Design a stationary ring that sits between a bearing cup and the cap holding the input shaft's oil seal. It has three jobs: pass bearing thrust of up to 1.5 kN to the cap, centre the cap on the housing bore each time it is refitted, and let oil through to the space between seal and bearing.

Datum is the housing's outer face, inward positive.
- Housing bore: 50.322 mm.
- Cup back face: at 3.7 mm, flat between 41 and 47.7 mm diameter. The turning cone inside it stands 0.5 mm proud and stays within 41 mm.
- Cap: a recess of 50.322 mm, with its floor at -1.3 mm and its mouth at -0.3 mm.
- Oil: a slanted 5 mm hole opens in the top of the bore, from 1.5 to 8.5 mm. The cup covers most of it.

The ring may end up turned to any angle. Oil reaches 95 °C. Quantity: 1,000 a year.

From recess floor to cup is 5 mm, so that is the width. The outside is 50.27 mm, 0.05 mm under both bore and recess. The same diameter sits in both and lines up the cap.

Oil arrives at the top of the bore, just outside the cup. I turn a step 1.5 mm deep and 1.5 mm wide at the cup end, which makes a channel all round under the hole's open edge. Six notches, 6 mm wide and 1.5 mm deep, lead from it to the inside. However the ring is turned, a notch lies within 30° of the feed.

The 43 mm bore clears the turning parts. What still touches the cup is about 226 mm², so 1.5 kN gives under 7 MPa, easy for plain C45. The ring is turned from tube and notched on a mill. Its faces are ground parallel, since they set the position of the cup.

The model, in CadQuery:

```python
"""Input pilot ring.

z = 0 is the end in the cap's recess, at -1.3 mm from the housing's outer face; z runs inward to the cup.
"""

import cadquery as cq

INPUT_BEARING_OD = 50.292
INPUT_SEAL_RING_BORE = 43  # the bore of its pilot ring
BORE_PLAY = 0.03
RING_W = 5
RING_STEP = 1.5
RING_PLAY = 0.05
NOTCHES = 6
NOTCH_W = 6


def bore_d(bearing_od):
    return bearing_od + BORE_PLAY


r = (bore_d(INPUT_BEARING_OD) - RING_PLAY) / 2
ring = (
    cq.Workplane("XY")
    .circle(r)
    .extrude(RING_W - RING_STEP)
    .faces(">Z")
    .workplane()
    .circle(r - RING_STEP)
    .extrude(RING_STEP)
    .faces(">Z")
    .workplane()
    .hole(INPUT_SEAL_RING_BORE)
)
notches = (
    cq.Workplane("XY", origin=(0, 0, RING_W))
    .polarArray(r, 0, 360, NOTCHES)
    .rect(r, NOTCH_W)
    .extrude(-RING_STEP)
)

result = ring.cut(notches)
```
